We need the moving platform that joins three cranks to the heated deck of a microplate shaker, so that every well runs a 2 mm circle within 0.2 mm. The crank pins stand 46 mm from the centre at 60°, 180° (the driven one) and 300°, each with a 626 bearing (19 x 6 mm) resting on its shoulder; four 12 mm posts at x, y = 0, ±40 and ±27, 0 mm, each with a 7.85 mm spigot 2.7 mm long round its M4 screw, carry the deck, whose underside is 19.5 mm above the shoulders, and the clip that holds the deck's lead is fixed with an M4 screw at 32, -22 mm. Counterweights turn 3.5 mm below the shoulders and the housing's ceiling is 12 mm above them, all that moves weighs 0.885 kg and pulls with 14 N at 1,200 rpm, the platform runs up to 30 K warmer than the steel base that sets the cranks' centres, and 1,500 are made a year.

Three rigid bearings on fixed centres would fight each other here. In aluminium the 80 mm between pins grows 80 x 23e-6 x 30 = 0.055 mm, on top of the errors of centres and throws. So only the driven bearing is bonded, in a 19.03 mm seat. The other two seats are 19.2 mm, with a groove for an O-ring that centres the bearing and gives 0.1 mm a side.

The plate is a laser-cut 6061 blank, and all three seats are bored in one set-up to keep their centres true. Its 10 mm thickness is made up of the 6 mm bearing, a 1.5 mm lip above that rests on the outer ring, and 2.5 mm below for a circlip. The lip's 16 mm opening lets the pin's screw in from above.

The outline is a triangle with an 18 mm margin round the pin centres. That just takes in the feet of the posts at ±40 mm. Sockets 8 mm wide and 3 mm deep locate the posts, with M4 threads below them.

The model, in build123d:

```python
"""Carrier. z = 0 is its underside, 2.5 mm below the shoulders of the crank pins."""

import math
from build123d import *

DECK_SCREWS = [(0, -40), (0, 40)]
DECK_RESTS = [(-27, 0), (27, 0)]
CRANK_R = 46
CRANKS = [(CRANK_R * math.cos(math.radians(a)), CRANK_R * math.sin(math.radians(a))) for a in (180, -60, 60)]  # the first is driven
BOND_GAP = 0.03
CARRIER_T, CARRIER_EDGE, CARRIER_LIP, PIN_SINK, PIN_BEARING = 10, 18, 16, 2.5, (19, 6)  # 626
PIN_SEATS = [PIN_BEARING[0] + play for play in (BOND_GAP, 0.2, 0.2)]  # the two idlers float in O-rings, which take up errors of centres and throws
CIRCLIP_GROOVE = (20, 1.1)
O_RING_GROOVE = (21.4, 2)
SPACER_SOCKET = (8, 3)
LOOP_AT = (32, -12)
P_CLIP_ARM = 10
CARRIER_CLIP, BASE_CLIP = [(LOOP_AT[0], LOOP_AT[1] + s * P_CLIP_ARM) for s in (-1, 1)]
DOWN = (Align.CENTER, Align.CENTER, Align.MAX)

with BuildPart() as carrier:
    with BuildSketch():
        Polygon(*CRANKS, align=None)
        offset(amount=CARRIER_EDGE)
    extrude(amount=CARRIER_T)
    for (x, y), seat in zip(CRANKS, PIN_SEATS):
        with Locations(Location((x, y, 0), (180, 0, 0))):
            CounterBoreHole(CARRIER_LIP / 2, seat / 2, PIN_SINK + PIN_BEARING[1])
    with Locations(*[(x, y, PIN_SINK) for x, y in CRANKS]):
        Cylinder(CIRCLIP_GROOVE[0] / 2, CIRCLIP_GROOVE[1], align=DOWN, mode=Mode.SUBTRACT)
    with Locations(*[(x, y, PIN_SINK + PIN_BEARING[1] / 2) for x, y in CRANKS[1:]]):
        Cylinder(O_RING_GROOVE[0] / 2, O_RING_GROOVE[1], mode=Mode.SUBTRACT)
    with Locations(*[(x, y, CARRIER_T) for x, y in DECK_SCREWS + DECK_RESTS]):
        CounterBoreHole(2, SPACER_SOCKET[0] / 2, SPACER_SOCKET[1])
    with Locations(CARRIER_CLIP):
        Hole(2)

result = carrier.part
```
